- Carries a satellite antenna and its cover on top of a post at a drone's arm tip.
- Datum: the centre of the post's flat top, which is about 23 mm square with 10 mm corners. The post is hollow polycarbonate. Its top has a 6 mm hole for the antenna's lead, 5.5 mm from the centre on the side away from the drone's body.
- The antenna has a 28 mm round foot, weighs 15 g and is bonded down. Its lead leaves downward, 5.5 mm from the centre, with a small plug.
- The cover's round lower end is 40.7 mm across and must rest 9 mm above the datum. A moulding scar on that end must touch nothing.
- Spray from all sides and rotor vibration at about 50 Hz, -20 to 50 °C.
- No metal near the antenna.
- 20,000 a year.

A shallow bowl widens from the post to the cover. Polycarbonate lets the radio signal pass and bonds well to a post of the same plastic. A two-plate mould forms it.

Underneath, a skirt 3 mm deep with a radius of 12.3 to 12.5 mm drops over the post's top. It centres the bowl and gives the adhesive a second face. The floor is 1.5 mm thick, with a 6 mm hole for the lead and its plug.

The floor's flat ends at about 12.9 mm radius, where the rounded slope begins. The antenna's foot, 14 mm in radius, therefore rides some 0.3 mm above the floor, and the adhesive has to fill that gap.

The upper rim surrounds the cover's end to 12 mm height, with a thin glue gap. Inside it the ledge lies at 8.2 mm, and three pads 0.8 mm high bring the cover to 9 mm. Between the pads the scar hangs free.

The model, in build123d:

```python
"""Radome base."""

from build123d import *

COVER_T = 1.5
SHELL_FILLET = 1
RADOME_LEAD_X = 5.5
RADOME_LEAD_D = 6
RADOME_SEAT, RADOME_PAD = 9, 0.8  # the radome stands on three pads, so that the scar of its gate hangs free
CUT = Mode.SUBTRACT


def level(z):
    return Plane.XY.offset(z)


def rounded(plane, width, height, radius, at=(0, 0)):
    with BuildSketch(plane) as sketch:
        with Locations(at):
            RectangleRounded(width, height, radius) if radius else Rectangle(width, height)
    return sketch.sketch


def outline(plane, corners, radius=0):
    """A polygon; a third number at a corner is its own radius."""
    with BuildSketch(plane) as sketch:
        with BuildLine():
            Polyline(*[c[:2] for c in corners], close=True)
        make_face()
        for c in corners:
            if r := c[2] if len(c) > 2 else radius:
                fillet(sketch.vertices().sort_by_distance((c[0], c[1], 0))[0], r)
    return sketch.sketch


def cone(d, start, end, end_d=None):
    """A round solid from start to end; end_d gives it a taper."""
    along = Vector(end) - Vector(start)
    plane = Plane(Vector(start), z_dir=along)
    return Solid.make_cone(d / 2, end_d / 2, along.length, plane) if end_d else Solid.make_cylinder(d / 2, along.length, plane)


def posts(d, spots, z0, z1, end_d=None, mode=Mode.ADD):
    add([cone(d, (x, y, z0), (x, y, z1), end_d) for x, y in spots], mode=mode)


def holes(d, spots, z0, z1, end_d=None):
    posts(d, spots, z0, z1, end_d, CUT)


def turned(profile, axis=Axis.Z, mode=Mode.ADD):
    """Revolves (radius, z) corners about Z, or (x, radius) corners about X."""
    revolve(outline(Plane.XZ, profile), axis, mode=mode)


def taper(*sections):
    """A solid with straight, drafted sides between its sections."""
    return Solid.make_loft([section.face().outer_wire() for section in sections], ruled=True)


def plan(z, half, y0, y1, radius, x=0):
    return rounded(level(z), 2 * half, y1 - y0, radius, (x, (y0 + y1) / 2))


ledge = RADOME_SEAT - RADOME_PAD
with BuildPart() as base:
    turned([(0, 0), (12.3, 0), (12.5, -3), (13.8, -3), (14.3, 0, SHELL_FILLET), (21.8, 6), (22, 12), (20.5, 12), (20.4, ledge, 0.5), (19, ledge),
            (18.9, 5.8, 2 * SHELL_FILLET), (13.6, COVER_T, 2 * SHELL_FILLET), (0, COVER_T)])
    pad = taper(plan(ledge, 1.6, 19.1, 21, 0), plan(RADOME_SEAT, 1.5, 19.2, 21, 0))
    with PolarLocations(0, 3):
        add(pad)
    holes(RADOME_LEAD_D, [(RADOME_LEAD_X, 0)], 0, COVER_T)

result = base.part
```
